A washing drone lifts a water hose by a lanyard with a shackle. The shackle needs a place to hang on the landing gear's crossbar, where the pull doesn't tip the aircraft.

Datum: the crossbar's axis at its middle; x forward, z up.

- Crossbar: aluminium tube, 20 outside and 1 mm thick. It may not be drilled here, and its ends are still open when this part goes on.
- Centre of mass: x 21. The hose should pull within 10 mm of it.
- Shackle: 5 mm pin, jaw 10 wide, hanging 25.5 below the pin's axis and free to swing.
- Ground: z -25. Keep the shackle 5 mm clear of it.
- Pull: 87 N downward. The part must not turn on the bar.
- Wet, knocked about, 120 a year.

No holes in the bar means a clamp, and open ends mean that it can be one piece: a slit collar with an eye. I mill it from 8 mm of 6061, which leaves 1 mm on each side in the shackle's jaw.

The eye sits at x 28, z 10. The pull is then 7 mm ahead of the centre of mass, and the shackle stays 9.5 mm over the ground, with about 15 between it and the bar.

87 N x 28 mm tries to turn the collar with 2.4 N m. One M4 screw at x -18, tightened to 1 N m, pulls about 1.25 kN. Levered round the collar's far side it squeezes the bar with 3.2 kN, which holds 0.15 x 2 x 3,200 x 0.010 = 9.6 N m. More torque on the screw would only load the thin tube, so 1 N m is the limit.

The bore is 20.15, as drawn tube runs slightly large. The eye has 3.7 mm of metal round its 5.5 mm hole, far more than 87 N needs.

CAD program (build123d, mm):

```python
"""Hose hanger. A slit collar on the crossbar's middle, with its eye under the centre of mass. The hose hangs from its shackle by a lanyard, so that the four rotors share its weight.
It is drawn lying flat: x is forward, but y is up here, and z runs along the crossbar to the right."""

from build123d import *

CLEAR = {3: 3.4, 4: 4.5, 5: 5.5, 6: 6.6}
SEAT_PLAY = 0.15  # a tube clamp's bore over its tube's nominal size: drawn tube is up to 0.1 larger
SLIT = 1.6
GEAR_D = 20
HANGER_WIDE, HANGER_D, HANGER_EYE, HANGER_EYE_D = 8, 27, (28, 10), 13
HANGER_RIB, HANGER_PINCH = (23, 12), -18  # out, high; its screw
SHACKLE_D = 5


def discs(points, diameter):
    with BuildSketch() as sketch:
        with Locations(*points):
            Circle(diameter / 2)
    return sketch.sketch


def panel(width, height, radius=0, centre=(0, 0)):
    with BuildSketch() as sketch:
        with Locations(centre):
            RectangleRounded(width, height, radius) if radius else Rectangle(width, height)
    return sketch.sketch


def slot(start, end, width):
    with BuildSketch() as sketch:
        SlotCenterPoint(tuple((a + b) / 2 for a, b in zip(start, end)), end, width)
    return sketch.sketch


def pad(sketch, plane, start, end, mode=Mode.ADD):
    """Extrudes a sketch between two heights over a plane."""
    extrude(plane.offset(start) * sketch, end - start, dir=plane.z_dir, mode=mode)


def cut(sketch, plane, start, end):
    pad(sketch, plane, start, end, Mode.SUBTRACT)


FLAT = Plane.XY
SIDE = Plane.XZ  # sketches in (x, z); heights over it run to -y


def hanger_section():
    out, high = HANGER_RIB
    with BuildSketch() as section:
        Circle(HANGER_D / 2)
        add(slot((0, 0), HANGER_EYE, HANGER_EYE_D))
        add(panel(out, high, 1.5, (-out / 2, 0)))
        fillet([v for v in section.vertices() if abs(v.center().length - HANGER_D / 2) < 0.01], 3.2)
    return section.sketch


half, rib, screw = HANGER_WIDE / 2, HANGER_RIB[1] / 2, [(HANGER_PINCH, 0)]
with BuildPart() as hanger:
    pad(hanger_section(), FLAT, -half, half)
    cut(discs([(0, 0)], GEAR_D + SEAT_PLAY), FLAT, -half, half)
    cut(discs([HANGER_EYE], CLEAR[SHACKLE_D]), FLAT, -half, half)
    cut(panel(HANGER_D, SLIT, 0, (-HANGER_D / 2, 0)), FLAT, -half, half)
    cut(discs(screw, 4), SIDE, 0, HANGER_D)
    cut(discs(screw, CLEAR[4]), SIDE, -rib, 0)
    cut(discs(screw, 8), SIDE, -HANGER_D, -rib)

result = hanger.part
```
